The hopper of a chip conveyor needs a front wall, to keep chips and emulsion inside the lathe's bay. The belt's casing passes through below it.

Sizes in mm: x from the belt's middle, near side positive; z from the ground.

- Casing: 424 wide outside, upper edges at z = 369.5.
- Near side: the trough's wall leans out from x = 212 at z = 274 to 287 at z = 388, then the hopper's edge is at 287.
- Far side: the hopper slopes from x = -212 at z = 370 to -313 at z = 545, then rises straight to 605.
- A greasing block, 16 wide, sits on the front face at x = -220, z = 410 to 435.

Emulsion can stand at z = 344 inside. The bay is 620 high. Chips begin to fall 30 behind the wall's front face, and nothing may stand in their way. We need 200 a year.

This wall sits astride the casing, closes the hopper's whole width and must be tight where liquid stands. One S235 sheet, 3 thick, is laser-cut, bent once, welded in and painted.

The cut-out is 425 wide and reaches up to z = 369.8, just over the casing's edges, so the plate is lowered over it from above. At 424, the casing's own width, it would have no play, and would jam on a casing that is welded slightly wide. So it has 0.5 on each side; the welds close that gap. Narrow legs run down both sides of the casing to z = 264. On the near side the leg starts 10 below the point where the trough's wall leans out. The plate then follows that wall's outer face and closes the end of the pocket behind it, which is under liquid up to 344.

On the far side the outline follows the hopper's slope, and leaves full backing for the greasing block.

The top is folded back by 20 toward the inlet. This stiffens the free edge, 600 long, and turns splashes back. It ends 10 before the falling chips. With its top at 611, the plate has 9 left under the bay's roof.

CAD program (FreeCAD, mm):

```python
"""Splash plate. The hopper's front wall, astride the foot of the incline; its top is folded over toward the inlet."""

import math
import FreeCAD as App
import Part
from FreeCAD import Vector

SHEET = 3
HALF = 212  # half of the width outside
CUTOUT_HALF = HALF + 0.5  # play for lowering the plate over the casing; the welds close it
INSIDE = HALF - SHEET
TROUGH_Y = 1040  # the open trough begins
INSTEP = (TROUGH_Y, 368)
HOPPER_FAR = -313
HOPPER_NEAR = 287
HOPPER_TOP = 605
HOPPER_T = 2
SPLASH_FLANGE = 20
FAR_FALL, FAR_WALL_TOP = 60, 368
FLARE_Z = (274, 388)

FAR_FOOT = (-INSIDE - HOPPER_T, FAR_WALL_TOP)  # where the far hopper side stands on the trough wall
FAR_KNEE_Z, FAR_SEAM_Z = (FAR_WALL_TOP + (FAR_FOOT[0] - x) * math.tan(math.radians(FAR_FALL)) for x in (HOPPER_FAR, -HALF))

# The upper outline of the hopper's two end walls.
hopper_end = [(HOPPER_NEAR, FLARE_Z[1]), (HOPPER_NEAR, HOPPER_TOP), (HOPPER_FAR, HOPPER_TOP), (HOPPER_FAR, FAR_KNEE_Z)]

outline = [(CUTOUT_HALF, FLARE_Z[0] - 10), (HALF + 6, FLARE_Z[0] - 10), (HALF + 6, FLARE_Z[0] + 9), *hopper_end, (-HALF - 12, FAR_SEAM_Z + 20),
           (-HALF - 12, FLARE_Z[0] - 10), (-CUTOUT_HALF, FLARE_Z[0] - 10), (-CUTOUT_HALF, INSTEP[1] + 1.8), (CUTOUT_HALF, INSTEP[1] + 1.8)]
wall = Part.Face(Part.makePolygon([Vector(x, 0, z) for x, z in outline + outline[:1]])).extrude(Vector(0, SHEET, 0))

# The fold stands on the wall's top edge; its inside radius is one thickness.
under = HOPPER_TOP + SHEET
bend_y = 2 * SHEET  # the bend's axis, level with HOPPER_TOP
diagonal = math.sqrt(0.5)


def at(y, z):
    """A point of the fold's section."""
    return Vector(HOPPER_FAR, y, z)


def bend(radius):
    """A quarter turn from the wall up to the flange."""
    return Part.Arc(at(bend_y - radius, HOPPER_TOP),
                    at(bend_y - radius * diagonal, HOPPER_TOP + radius * diagonal),
                    at(bend_y, HOPPER_TOP + radius)).toShape()


section = Part.Wire([
    bend(2 * SHEET),
    Part.makeLine(at(bend_y, under + SHEET), at(SPLASH_FLANGE, under + SHEET)),
    Part.makeLine(at(SPLASH_FLANGE, under + SHEET), at(SPLASH_FLANGE, under)),
    Part.makeLine(at(SPLASH_FLANGE, under), at(bend_y, under)),
    bend(SHEET),
    Part.makeLine(at(SHEET, HOPPER_TOP), at(0, HOPPER_TOP)),
])
fold = Part.Face(section).extrude(Vector(HOPPER_NEAR - HOPPER_FAR, 0, 0))

result = wall.fuse(fold).removeSplitter()
Part.show(result)
```
